The screw of a linear axis takes its torque from a motor through a claw coupling; this is the half on the screw. Distances run forward from the front face of the screw's bearing.
- Shaft: 5 mm journal, ending at 6.5, with an M3 thread in its end.
- The hub must also clamp the bearing's inner ring, 5 mm bore and 7.8 mm outside, against the shaft's shoulder.
- Claws for a four-lobed spider: two, opposite, rooted at 10 and 4 mm high, from radius 4.6 to 7.75, 8.5 mm wide at the rim.
- The housing round it stands still: bore 11 mm up to 2, then 17 mm up to its front face at 5. Tools reach the hub's side only beyond that face.
- Torque up to 0.15 Nm at 4,500 rpm, reversing, without slip or play.
- It has to come off again for service.
- 6,000 a year.

Two separate jobs get two screws. An M3 centre screw pulls on a 1 mm web inside the hub. The shaft ends 1 mm short of that web, so the pull goes through the hub's narrow end, 7.4 mm across, onto the bearing's inner ring. An M2 cross screw then closes a 0.5 mm slit on the journal, without play and without a key.

At 0.35 Nm the M2 screw pulls roughly 0.9 kN. With a friction of 0.15 on 5 mm that is about 0.7 Nm against 0.15. It sits near the journal's end, 6.4 mm from the bearing, because a key must pass in front of the housing. The grip is therefore to be tested.

The body is 15.5 mm across, 0.75 mm clear in the housing, and steps down before the narrow bore with 0.5 mm to spare. It is turned and reamed in one chucking; claws, cross hole and slit follow. 7075-T6 is strong enough for small claws and an M2 thread, and light at 4,500 rpm.

The model, in build123d:

```python
"""Coupling hub. Its face lies on z = 0, 10 mm in front of the bearing; the claws point up, which is forward; they take the four-lobed spider of the motor's hub."""

import math
from build123d import *

M2_CLEAR = 2.4
M2_HEAD_CLEAR = 4.2
LEAD_IN = 0.3
FIXED_BORE = 5
FIXED_Y = 0
HUB_D, HUB_PROUD, HUB_RECESS_D, HUB_SLIT = 15.5, 10, 5.8, 0.5
HUB_SINK_D, HUB_SINK_ANGLE = 6.2, 118
HUB_BODY_L, HUB_NOSE_D = 7.5, 7.4
HUB_L = HUB_PROUD + FIXED_Y
HUB_RECESS_DEEP, HUB_WEB, HUB_HOLE_D = 1.5, 1, 3.2
HUB_UNREAMED = 0.6  # the bore stays as drilled next to the web
CLAW_H, CLAW_R, CLAW_INNER_W, CLAW_OUTER_W = 4, 4.6, 4.1, 8.5
CLAW_CHAMFER, CLAW_CORNER_R, CLAW_ROOT_R = 0.5, 0.6, 0.38
CLAMP_X, CLAMP_BACK, CLAMP_SEAT = 4.6, 3.6, 2  # the cross screw
UP = (Align.CENTER, Align.CENTER, Align.MIN)
DOWN = (Align.CENTER, Align.CENTER, Align.MAX)


def turned(outline):
    """A solid of revolution about z through points (radius, z)."""
    with BuildPart(mode=Mode.PRIVATE) as solid:
        with BuildSketch(Plane.XZ):
            with BuildLine():
                Polyline(outline, close=True)
            make_face()
        revolve(axis=Axis.Z)
    return solid.part


def claw_outline():
    """The claw at +y with its hollow flanks, run on past the hub's rim."""
    inner, outer = (Vector(w / 2, math.sqrt(r * r - w * w / 4)) for w, r in ((CLAW_INNER_W, CLAW_R), (CLAW_OUTER_W, HUB_D / 2)))
    beyond = outer + (outer - inner).normalized().rotate(Axis.Z, -12) * 2
    inner_left, outer_left, beyond_left = ((-point.X, point.Y) for point in (inner, outer, beyond))
    with BuildSketch(mode=Mode.PRIVATE) as claw:
        with BuildLine():
            ThreePointArc(inner_left, (0, CLAW_R), inner)
            ThreePointArc(inner, outer, beyond)
            ThreePointArc(beyond, (0, beyond.length), beyond_left)
            ThreePointArc(beyond_left, outer_left, inner_left)
        make_face()
        fillet(claw.vertices(), CLAW_CORNER_R)
    return claw.sketch


rim, nose, bore, web = HUB_D / 2, HUB_NOSE_D / 2, FIXED_BORE / 2, HUB_RECESS_DEEP + HUB_WEB
with BuildPart() as hub:
    Cylinder(rim + 4, HUB_L + 1, align=DOWN)
    with BuildSketch(), PolarLocations(0, 2):
        add(claw_outline())
    extrude(amount=CLAW_H)
    chamfer(hub.edges().group_by(Axis.Z)[-1], CLAW_CHAMFER)
    fillet(hub.faces().filter_by(Plane.XY).sort_by(Axis.Z)[1].inner_wires().edges(), CLAW_ROOT_R)
    add(turned([(HUB_RECESS_D / 2, CLAW_H + CLAW_CHAMFER), (rim - 2 * CLAW_CHAMFER, CLAW_H + CLAW_CHAMFER), (rim, CLAW_H - CLAW_CHAMFER),
                (rim, LEAD_IN - HUB_BODY_L), (rim - LEAD_IN, -HUB_BODY_L), (nose, -HUB_BODY_L), (nose, -HUB_L),
                (bore + LEAD_IN, -HUB_L), (bore, LEAD_IN - HUB_L), (bore, -web - HUB_UNREAMED), (bore - 0.1, -web - HUB_UNREAMED), (bore - 0.1, -web),
                (HUB_HOLE_D / 2, -web), (HUB_HOLE_D / 2, -HUB_RECESS_DEEP), (HUB_RECESS_D / 2, -HUB_RECESS_DEEP)]), mode=Mode.INTERSECT)
    Cone(0, HUB_SINK_D / 2, HUB_SINK_D / 2 / math.tan(math.radians(HUB_SINK_ANGLE / 2)), align=DOWN, mode=Mode.SUBTRACT)
    Box(HUB_D, HUB_SLIT, HUB_L, align=(Align.MIN, Align.CENTER, Align.MAX), mode=Mode.SUBTRACT)
    with Locations(Plane((CLAMP_X, CLAMP_SEAT, -CLAMP_BACK), z_dir=(0, 1, 0))):  # M2 across the slit
        Cylinder(M2_HEAD_CLEAR / 2, rim, align=UP, mode=Mode.SUBTRACT)
        Cylinder(M2_CLEAR / 2, CLAMP_SEAT, align=DOWN, mode=Mode.SUBTRACT)
        Hole(1)

result = hub.part
```
